Job: the broad rear swimming blade of a posable crab, at the end of a level chain of small pieces.

1. It is held at one pivot, square to the blade, by a clip that straddles a 3 mm plate and snaps into a 3.3 mm hole. The clip is 3 mm wide in the blade's plane, and its slot root is 4.2 mm from the pivot.
2. The blade stays roughly crosswise to the clip. It may rock 20° to 30° in all and must then stop, so that it can't fold back along the chain.
3. It is set by hand and carries only its own weight.
4. Its partner, the link before the clip, is marked with an H and two squares.
5. Indoors, in dry and humid seasons.
6. 400 a year.

The blade needs a stop in both directions, and I would rather cut it into the outline than add a piece. So the clip sits in a notch. On one side the edge runs straight, 3.1 mm from the pivot, and meets the clip's slot root after about 26°. On the other a shoulder drops to 5.3 mm below the pivot and blocks the clip almost at once. The blade rocks 25° in all.

The rest is free shape, about 37 × 26 mm, broad enough to read as a paddle.

It is laser-cut from 3 mm plywood, to suit the clip. The hole has a kerf-wide cut to the notch, the nearest edge, so its rim gives as the clip snaps in. The H and two squares are engraved just above the hole.

The model, in CadQuery:

```python
"""Right paddle."""

import math
import cadquery as cq

SHEET = 3
KERF = 0.15
MARK_DEPTH = 0.3
EYE_D = 3.3
SPLIT_LENGTH = 4.5  # one pass of the beam splits each eye from its centre to the edge
RING_D = 2
SQUARE_SIDE = 2
TRIANGLE_SIDE = 2.3
CLIP_SIGN = (2.6, 1.8)
PADDLE = [
    [(-6.2, 3.5), (-12, 3.9), (-18, 4.7), (-21.5, 6.2), (-23.6, 8.7), (-23.4, 12), (-21, 15.9), (-16, 19), (-8, 20.2), (0, 18.9), (6, 17), (9, 15), (10.2, 12.3), (10, 10.4)],
    [(10, 10.4), (11.6, 10.7), (12.9, 9.6), (13, 6.5), (11.3, 2.5), (8, -1), (5.2, -3.1)],
    [(5.2, -3.1), (2.8, -3.1), (0.3, -3.2), (-1.2, -4), (-2.5, -5.3), (-4.8, -5.1), (-6.4, -3), (-6.7, 0), (-6.2, 3.5)],
]
PADDLE_SPLIT = -85
PADDLE_MARKS = [("clip", -0.5, 3.9, 90), ("square", -2.1, 7.4, 0), ("square", 0.8, 7.5, 0)]


def outline(runs):
    sketch = cq.Workplane("XY").moveTo(*runs[0][0])
    for run in runs:
        if len(run) == 2:
            sketch = sketch.lineTo(*run[1])
        else:
            sketch = sketch.spline(run[1:], includeCurrent=True)
    return sketch.close()


def eye(at, split):
    """A pivot hole, split to the nearest edge."""
    slit = (
        cq.Workplane("XY")
        .box(SPLIT_LENGTH, KERF, SHEET, centered=(False, True, False))
        .rotate((0, 0, 0), (0, 0, 1), split)
    )
    return cq.Workplane("XY").circle(EYE_D / 2).extrude(SHEET).union(slit).translate((at[0], at[1], 0))


def sign(kind):
    """One pairing mark, a beam wide. Rings pair the legs, triangles the claws, squares the swimmers; an H says that a clip goes between."""
    top = cq.Workplane("XY", origin=(0, 0, SHEET))
    if kind == "clip":
        bars = top.rarray(1, CLIP_SIGN[1], 1, 2).rect(CLIP_SIGN[0], KERF).extrude(-MARK_DEPTH)
        web = cq.Workplane("XY", origin=(0, 0, SHEET)).rect(KERF, CLIP_SIGN[1]).extrude(-MARK_DEPTH)
        return bars.union(web)
    for grow in (KERF, -KERF):
        if kind == "ring":
            top = top.circle((RING_D + grow) / 2)
        elif kind == "square":
            top = top.rect(SQUARE_SIDE + grow, SQUARE_SIDE + grow)
        else:
            top = top.polygon(3, 2 * (TRIANGLE_SIDE / math.sqrt(3) + grow))
    mark = top.extrude(-MARK_DEPTH)
    if kind == "triangle":
        mark = mark.rotate((0, 0, 0), (0, 0, 1), 90)
    return mark


paddle = outline(PADDLE).extrude(SHEET).cut(eye((0, 0), PADDLE_SPLIT))

# The pairing marks of a piece, on its upper face.
for kind, x, y, turn in PADDLE_MARKS:
    paddle = paddle.cut(sign(kind).rotate((0, 0, 0), (0, 0, 1), turn).translate((x, y, 0)))

result = paddle
```
